Each wing of our drone carries a boom with lift rotors at both ends. When one end pulls and the other idles, the boom tries to twist the wing with up to about 140 N m. The main spar, a 30 x 30 x 2.3 mm aluminium box, is too soft in torsion to take this alone. Design the member that helps it carry the twist to the wing root.

Positions are from the centreline (span) and from the spar's front face. The root rib starts at 221 mm. The boom hangs between two ribs, whose outer face is at 794 mm. The new member may be bonded to the spar's front and to those two ribs. The wing's nose narrows forward: 60 mm ahead of the spar at the boom there is about 42 mm of height between the skins, and more nearer the spar. It must weigh little. 120 a year.

Twist is best carried by a closed section that encloses as much area as the space allows. A stock 6061 box of 60 x 35 x 1 mm fits ahead of the spar and leaves a few millimetres to each skin. It only needs sawing to length.

The wall's middle line encloses 59 x 34 mm. Even if the box took all 140 N m, the shear stress would be 140,000 / (2 x 2,006 x 1) = 35 MPa. Stiffness matters more. The box gives about 2,250 N m² against 1,270 for the spar, so the pair is nearly three times as stiff as the spar alone.

It is 573 mm long, from the root rib's inner face to the far face of the outer boom rib, so it passes through all three ribs. It has no holes, because bonding holds it and any hole would cost stiffness. An open channel of the same size would have almost no torsional stiffness.

CAD program (FreeCAD, mm):

```python
"""Torque box, drawn for the right wing; the left one is the same.

y is the span from the centreline. x runs aft and z up from the middle of the box: the spar's front face is at x = 30.15, and the spar's middle at z = 2.5.
"""

import FreeCAD as App
import Part
from FreeCAD import Vector

BOND = 0.15
PLY = 6
ROOT_Y = 220
JOINT_Y = 1890
PANEL_GAP = 1
BOOM_Y = 779
PLUG = (64, 18, 22)
RIB_STEP = (PLUG[1] + PLY) / 2 + BOND
WING_RIBS = [(ROOT_Y + PANEL_GAP + PLY / 2, PLY), (BOOM_Y - RIB_STEP, PLY), (BOOM_Y + RIB_STEP, PLY), (JOINT_Y - (PANEL_GAP + PLY) / 2, PLY)]
TORQUE_BOX, TORQUE_WALL = (60, 35), 1  # bonded along the spar's front, it takes a boom's pitching moment to the root
MAIN_SPAN = (ROOT_Y + PANEL_GAP, JOINT_Y - PANEL_GAP / 2)
TORQUE_SPAN = (MAIN_SPAN[0], WING_RIBS[2][0] + PLY / 2)


def make_torque_box():
    length = TORQUE_SPAN[1] - TORQUE_SPAN[0]
    width, height = TORQUE_BOX
    inner_width, inner_height = (size - 2 * TORQUE_WALL for size in TORQUE_BOX)
    outer = Part.makeBox(width, length, height, Vector(-width / 2, TORQUE_SPAN[0], -height / 2))
    inner = Part.makeBox(inner_width, length, inner_height, Vector(-inner_width / 2, TORQUE_SPAN[0], -inner_height / 2))
    return outer.cut(inner)


result = make_torque_box()
Part.show(result)
```
